This is one of the two inner keys in a column of four on a wall switch. A finger may press it anywhere. Datum: wall face z = 0, the key's own centre; mm.

- Keys sit at 15.8 pitch, in an opening 33.3 wide. The surrounding plate reaches z = 8.7; stay below 14.
- Outward stop: a collar beside the opening, with its back face at z = 5.9 and 36 between the walls behind it. Guides there leave 14.1 of height.
- A sprung tongue under the centre, top at z = 8.4, pushes the key out and gives 0.85. Push: up to 50 N.
- A fixed plate, 29.8 wide, lies behind at z = 5.8, with a wall up to 7.2 within x = -14 to 4.6 and y = ±5.4. Beside the plate, behind the collar, the room goes down to z = 3.2.
- An indicator rod, 3.4 across, at (10.5, -3.7): its 1 mm flange, 4.8 square, seats at z = 9.5 and has a 1.7 hole 4.2 nearer the centre line.
- Live parts lie behind: insulate, and resist fire.
- 100,000 a year.

The key is part of the shock barrier, so it is moulded in flame-retardant polycarbonate. At 32.3 x 15.5 mm it leaves 0.3 to the next key and 0.5 at each end.

A lip at each end reaches 1.1 mm behind the collar. The lips are 13.8 high, 0.15 clear of the guides each side. Held at both ends, the key slides when pressed in the middle and tips about the far lip edge when pressed elsewhere, so every press reaches the tongue.

The long walls stop at z = 7.4, so a tipped edge can sink 1.6 mm before it meets the plate behind.

A central post meets the tongue. Its tip is 0.93 x 2.43 mm: 50 N / 2.25 mm² = 22 MPa for a press in the middle. Pressed at x = 16, the key levers about the far lip edge, 17.75 from the post: 50 x 33.75 / 17.75 = 95 N, or 42 MPa, still below the 60 MPa or so at which polycarbonate yields. Pressed at a long edge, it tips about the lips' far edge, 14.65 away. The post's near edge, 8.1 from there, would sink 1.6 x 8.1 / 14.65 = 0.88 mm before the key lands on the plate, so the tongue reaches its end just sooner, at 0.85. The post then takes at most 50 x 14.65 / 8.1 = 90 N, or 40 MPa.

A 1.6 mm stud passes through the flange's hole and is heat-formed into a 2.6 mm head. With a 0.4 rounding inside the face, like the one outside, the flange's outer corner would meet it 0.15 mm before it seats. So the inner rounding is 0.1, and the flange seats to within 0.01 mm.

The ring round the indicator's hole is 1 mm thick, against sink marks in the 1.5 mm face. A round post, 1.7 at its root, and a round stud, 1.6 across, would be thicker than the face and would mark it. So the post is a rib, 1 mm thick and 2.5 long in y at its root, and the stud has two flats, 1 mm apart in y, from the face to its end, in line with the seat's 1 mm rib. It stays 1.6 long in x to fit the flange's hole, and is moulded to stand 2.12 mm³ / 1.49 mm² = 1.43 mm beyond the flange before its head is formed.

The part in CadQuery (millimetres):

```python
"""Middle cap."""

from math import radians, tan
import cadquery as cq

DRAFT = 1
UP = (True, True, False)
OPENING_W = 33.3  # as in a decorator plate
RIB = 1
KEY_PITCH = 15.8
KEY_GAP = 0.3
BEZEL_GAP = 0.5  # round the keys
CAP_W, CAP_H = OPENING_W - 2 * BEZEL_GAP, KEY_PITCH - KEY_GAP
CAP_CREST, CAP_SAG, CAP_BEVEL, CAP_EDGE = 11.9, 1.4, 1.6, 0.4
INNER_EDGE = 0.1  # inside the face, so that the light pipe's flange seats
CAP_WALL = 1.5
LIP_W, LIP_OUT, LIP_T, LIP_Z, CAP_SKIRT = 13.8, 1.6, 1, 5.9, 7.4  # a lip at each end lies behind the collar
POST_L, STUD_D, HEAD_D, HEAD_H = 2.5, 1.6, 2.6, 0.4  # the stud is heat-staked
STUD_END = 1.43  # beyond the flange as moulded: 2.12 mm³ of head / 1.49 mm² of stud
PIPE_D, PIPE_X, PIPE_Y = 3.6, 10.5, -3.7
PIPE_SEAT = 9.5
PIPE_T = 1
PIPE_TAB = 4.2
CONTROL_T = 0.8
CONTROL_Z = 3.8
SWITCH_H = 2.5
SWITCH_Z = CONTROL_Z + CONTROL_T
SWITCH_PLAY = 0.2
TONGUE_T = 1.1
TONGUE_Z = SWITCH_Z + SWITCH_H + SWITCH_PLAY  # its tip's underside, as the key holds it down


def block(w, h, r, z0, z1):
    """A block with corners of radius r that narrows from z0 to z1."""
    outline = cq.Sketch().rect(w, h).vertices().fillet(r)
    return cq.Workplane(origin=(0, 0, z0)).placeSketch(outline).extrude(z1 - z0, taper=DRAFT)


def post(w, h, z0, z1):
    """A flat post, w by h at its root z0, that narrows down to z1."""
    narrow = 2 * (z0 - z1) * tan(radians(DRAFT))
    return (
        cq.Workplane(origin=(0, 0, z1))
        .rect(w - narrow, h - narrow)
        .workplane(offset=z0 - z1)
        .rect(w, h)
        .loft(ruled=True)
    )


def flat_stud(z0, z1):
    """The stud from z0 up to z1, its two flats in line with the seat's rib."""
    flats = cq.Workplane().box(2 * STUD_D, RIB, 4 * CAP_CREST)
    return cq.Workplane(origin=(0, 0, z0)).circle(STUD_D / 2).extrude(z1 - z0).intersect(flats)


def stake(z, set_):
    """The end of the stud behind z: its head as set, or the same plastic as moulded."""
    if set_:
        return cq.Workplane(origin=(0, 0, z)).circle(HEAD_D / 2).extrude(-HEAD_H)
    return flat_stud(z - STUD_END, z)


def cap_form(end, inset=0):
    """A key, crowned across its width; end 1 or -1 bevels its upper or lower edge."""
    radius = ((CAP_W / 2) ** 2 + CAP_SAG**2) / (2 * CAP_SAG)
    crown = (
        cq.Workplane("XZ", origin=(0, CAP_H, CAP_CREST - radius))
        .circle(radius - inset)
        .extrude(2 * CAP_H)
    )
    form = (
        block(CAP_W - 2 * inset, CAP_H - 2 * inset, 0.6 if inset else 0.8, LIP_Z, CAP_CREST + 1)
        .intersect(crown)
        .faces(">Z")
        .edges()
        .fillet(INNER_EDGE if inset else CAP_EDGE)
    )
    if end:
        bevel = cq.Plane((0, end * (CAP_H / 2 - CAP_BEVEL), CAP_CREST), (1, 0, 0), (0, end, 1))
        form = form.cut(
            cq.Workplane(bevel).workplane(offset=-inset).rect(2 * CAP_W, 2 * CAP_W).extrude(CAP_W)
        )
    return form


def cap_room(end):
    """Inside a key and under its long edges: only its ends go down to the lips."""
    return cap_form(end, CAP_WALL).union(
        cq.Workplane().box(CAP_W - 2 * LIP_T, KEY_PITCH + 2, CAP_SKIRT, centered=UP)
    )


set_ = True
end = 0

lips = (
    cq.Workplane(origin=(0, 0, LIP_Z - LIP_T))
    .pushPoints([(side * (CAP_W + LIP_OUT - LIP_T) / 2, 0) for side in (-1, 1)])
    .box(LIP_T + LIP_OUT, LIP_W, LIP_T, centered=UP)
)
cap = cap_form(end).cut(cap_room(end)).union(lips)

ceiling = CAP_CREST - CAP_WALL + 0.1
# presses the tongue onto the switch; as thin as a rib, against sink
cap = cap.union(post(RIB, POST_L, ceiling, TONGUE_Z + TONGUE_T))

# the light pipe's seat: a thin ring and a rib, against sink
seat = (
    cq.Workplane(origin=(PIPE_X, PIPE_Y, PIPE_SEAT))
    .circle(PIPE_D / 2 + RIB)
    .extrude(ceiling - PIPE_SEAT)
    .moveTo(-PIPE_TAB / 2, 0)
    .rect(PIPE_TAB, RIB)
    .extrude(ceiling - PIPE_SEAT)
)

# stud for its tab
stud = (
    flat_stud(PIPE_SEAT - PIPE_T, ceiling)
    .union(stake(PIPE_SEAT - PIPE_T, set_))
    .translate((PIPE_X - PIPE_TAB, PIPE_Y, 0))
)

pipe = cq.Workplane(origin=(PIPE_X, PIPE_Y, PIPE_SEAT)).circle(PIPE_D / 2).extrude(CAP_CREST)

result = cap.union(seat).union(stud).cut(pipe)
```
